Second of three gear stages in a drum motor: this shaft takes torque from the input wheel and drives the output wheel through its own teeth. Datum is its lower end.

- Ball bearings 10 × 26 × 8: from 0 to 8 mm and from 50 to 58 mm, each against a shoulder.
- Input wheel: 14 mm bore, hub from 11 to 25 mm, 5 × 5 × 12 key. It is left-hand, 15°, and must be held both ways along the shaft.
- Output wheel: 34 teeth, module 1.25, 15° right-hand, profile shift −0.3, from 27.2 to 41.2 mm, centre distance 30.41 mm. The ratio is 34:13.

Running torque is 2.07 N m × 44/12 = 7.6 N m at 378 rpm, and about 17.7 N m in a jam. The drum may be wired to turn either way. It runs in oil, for 20,000 hours. We need 3,000 a year.

The pinion is cut on the shaft itself. With 13 teeth its root is only 14.4 mm across; on a separate 10 mm shaft that would leave 2.2 mm of metal, too little for a keyway.

It is turned from 16MnCr5, hobbed, case-hardened and ground. Beside the teeth the shaft is 14 mm, below the root, so the hob runs out freely. The teeth are 17 mm wide, from 25 to 42 mm, and overlap the output wheel at both ends. A profile shift of +0.3 keeps so few teeth from being undercut and matches the wheel's −0.3.

The input wheel presses onto 14.02 mm, lands on the ends of the teeth and is held by a circlip in a 13.4 mm groove. Wheel and pinion are both left-hand, so their thrusts oppose: 242 − 89 = 153 N is left for the bearings when running.

Beside the 3 mm deep key seat an 11 mm round remains. Jam torque shears it with 16 × 17,700/(π × 11³) = 68 MPa; bending adds to that.

The model, in build123d:

```python
"""Intermediate shaft."""

from math import acos, atan, cos, degrees, pi, radians, sin, tan
from build123d import *

LENGTH = 400
BOSS_H = 5
FACE = LENGTH / 2 + BOSS_H
WALL = 5
COLLAR_END = 60
STUB_L = 34
GEAR_BEARING = (10, 26, 8)
INPUT_CLIP = (13.4, 1, 2.1, 3.5, 1.1)
INPUT_KEY = (5, 5, 12, 3)
WHEEL_FIT = 0.02
BEARING_FIT = 0.01
LAY_PINION = (13, 1.25, -15, 0.3, 17)
PRESSURE_ANGLE = 20
BACKLASH = 0.08
INPUT_BORE = 14
INPUT_L = 14
CASE_TOP = FACE - COLLAR_END
CASE_HUB = CASE_TOP - STUB_L
CASING_FRONT = 55
CASE_FOOT = CASING_FRONT + WALL
GEAR_SHAFTS = CASE_FOOT + 1
INPUT_AT = GEAR_SHAFTS + GEAR_BEARING[2] + 3


def polar(r, angle):
    return r * cos(radians(angle)), r * sin(radians(angle))


def pitch_d(gear):
    return gear[0] * gear[1] / cos(radians(gear[2]))


def twist(gear, length):
    return degrees(2 * length * tan(radians(gear[2])) / pitch_d(gear))


def revolved(outline):
    """A round body from its half section: corners are (diameter, z), or (diameter, z, chamfer or fillet, size)."""
    with BuildPart() as body:
        with BuildSketch(Plane.XZ) as section:
            with BuildLine():
                Polyline([(d / 2, z) for d, z, *_ in outline], close=True)
            make_face()
            for d, z, *corner in outline:
                if corner:
                    corner[0](section.vertices().sort_by_distance((d / 2, z))[0], corner[1])
        revolve(axis=Axis.Z)
    return body.part


def tube(bore, d, z0, z1, edge=0):
    corner = (chamfer, edge) if edge else ()
    return revolved([(bore, z0, *corner), (d, z0, *corner), (d, z1, *corner), (bore, z1, *corner)])


def groove(clip, seat_d, z, way=1):
    return tube(*sorted((clip[0], seat_d)), z, z + way * clip[4])


def key_place(key, shaft_d, z):
    return Plane((shaft_d / 2 - key[3], 0, z), x_dir=(0, 0, 1), z_dir=(1, 0, 0)).location


def key_seat(key, shaft_d, z):
    with BuildPart() as seat:
        with BuildSketch(Plane(key_place(key, shaft_d, z))):
            SlotOverall(key[2], key[0])
        extrude(amount=key[1])
    return seat.part


def flank(gear, addendum, dedendum, thinned):
    """One flank of an involute tooth from root to tip, as (radius, degrees from the tooth's middle)."""
    count, module, helix, shift, _ = gear
    r, angle = pitch_d(gear) / 2, atan(tan(radians(PRESSURE_ANGLE)) / cos(radians(helix)))
    base, root, tip = r * cos(angle), r + module * (shift - dedendum), r + module * (shift + addendum)
    half = (pi / 2 + 2 * shift * tan(radians(PRESSURE_ANGLE))) / count - thinned / (2 * r) + tan(angle) - angle
    radii = [root + (tip - root) * step / 6 for step in range(7)]
    rolls = [acos(min(1, base / radius)) for radius in radii]
    return [(radius, degrees(half - tan(roll) + roll)) for radius, roll in zip(radii, rolls)]


def teeth(gear, side=None):
    count, width = gear[0], gear[4]
    side = side or flank(gear, 1, 1.25, BACKLASH)
    with BuildSketch() as section:
        with BuildLine():
            for middle in [360 * n / count for n in range(count)]:
                rising = Spline([polar(r, middle - a) for r, a in side])
                falling = Spline([polar(r, middle + a) for r, a in reversed(side)])
                RadiusArc(rising @ 1, falling @ 0, -side[-1][0])
                RadiusArc(falling @ 1, polar(side[0][0], middle + 360 / count - side[0][1]), -side[0][0])
        make_face()
    if gear[2]:
        return Solid.extrude_linear_with_rotation(section.face(), (0, 0, 0), (0, 0, width), twist(gear, width))
    return Solid.extrude(section.face(), (0, 0, width))


JOURNAL = GEAR_BEARING[0] + BEARING_FIT
INPUT_SEAT_D = INPUT_BORE + WHEEL_FIT
INPUT_SEAT = INPUT_AT - GEAR_SHAFTS
LAY_TEETH = INPUT_SEAT + INPUT_L
LAY_SHOULDER = CASE_HUB - GEAR_SHAFTS
LAY_L = LAY_SHOULDER + GEAR_BEARING[2]
SHAFT_FOOT = [(JOURNAL, 0, chamfer, 0.5), (JOURNAL, GEAR_BEARING[2])]
LAY_FOOT = SHAFT_FOOT + [(INPUT_SEAT_D, GEAR_BEARING[2], chamfer, 0.4), (INPUT_SEAT_D, LAY_TEETH)]
LAY_HEAD = [(INPUT_BORE, LAY_TEETH + LAY_PINION[4]), (INPUT_BORE, LAY_SHOULDER, chamfer, 0.4), (JOURNAL, LAY_SHOULDER), (JOURNAL, LAY_L, chamfer, 0.5)]
outline = LAY_FOOT + LAY_HEAD
pinion = LAY_PINION
teeth_at = LAY_TEETH
key = INPUT_KEY
clip = INPUT_CLIP
bore = INPUT_BORE
seat = INPUT_SEAT
seat_l = INPUT_L

with BuildPart() as shaft:
    add(revolved([(0, 0), *outline, (0, outline[-1][1])]))
    add(Pos(0, 0, teeth_at) * teeth(pinion))
    add(groove(clip, bore + WHEEL_FIT, seat, -1), mode=Mode.SUBTRACT)
    add(key_seat(key, bore, seat + seat_l / 2), mode=Mode.SUBTRACT)

result = shaft.part
```
